Each lift motor of a drone hangs under a boom. This plate lets motor and plate come off downwards as one unit.

Datum: the motor's axis on its upper face; x along the boom, z up; mm.
- Motor: flat face 100 in diameter, four M6 threads 12 deep on a 60 circle at 45° to x. Its leads leave through a 12 hole at (39, 0).
- Above the plate: a flat seat, 5 thick, fixed in the boom. It has 10.4 holes over the motor's four threads, and 5.5 holes at (±20, 0) that alone can be reached from above.
- A rubber bush round the leads, 13.6 in diameter, hangs 5.5 below the seat at (39, 0).
- Room: 130 in diameter.
- Loads: 440 N upwards, 20 N m about the axis; motor and rotor weigh 2 kg, at 3 g in landing.
- 160 a year.

Lift presses the plate against its seat, so the screws from above hold only 2 kg at 3 g, about 60 N. Two M5 are ample, in threads tapped through the plate at (±20, 0).

The motor is screwed on first, from the plate's upper side, through 6.6 mm holes. The screw heads stand up into the seat's 10.4 mm holes and take the torque there: 20 N m on four heads at 30 mm radius is 167 N each. No dowels are needed.

The plate is 6 mm 6061, laser-cut, tapped and anodised. That thickness gives the M5 screws a full diameter of thread, and it clears the 5.5 mm of bush below the seat. A diameter of 100 mm matches the motor's face and leaves 4 mm outside the lead hole. The lead hole is 14 mm and repeated at every quarter turn. A 20 mm hole lies in the middle.

The model, in CadQuery:

```python
"""Motor plate."""

import cadquery as cq

MOTOR_PLATE = (100, 6)
DRAW_PITCH = 40
LEAD_HOLE = (39, 12, 14)  # from the motor's axis; diameter in the motor, and for the grommet
MOTOR_CIRCLE = 60


def motor_disc_holes(sketch, motor_screw, draw_screw):
    """What the motor plate and its seat have alike, in the sketch being drawn."""
    return (
        sketch
        .polarArray(MOTOR_CIRCLE / 2, 45, 360, 4)
        .circle(motor_screw / 2)
        .pushPoints([(-DRAW_PITCH / 2, 0), (DRAW_PITCH / 2, 0)])
        .circle(draw_screw / 2)
        .polarArray(LEAD_HOLE[0], 0, 360, 4)
        .circle(LEAD_HOLE[2] / 2)
        .pushPoints([(0, 0)])
        .circle(10)
    )


plate = motor_disc_holes(
    cq.Workplane("XY").circle(MOTOR_PLATE[0] / 2), 6.6, 5
).extrude(MOTOR_PLATE[1])

result = plate
```
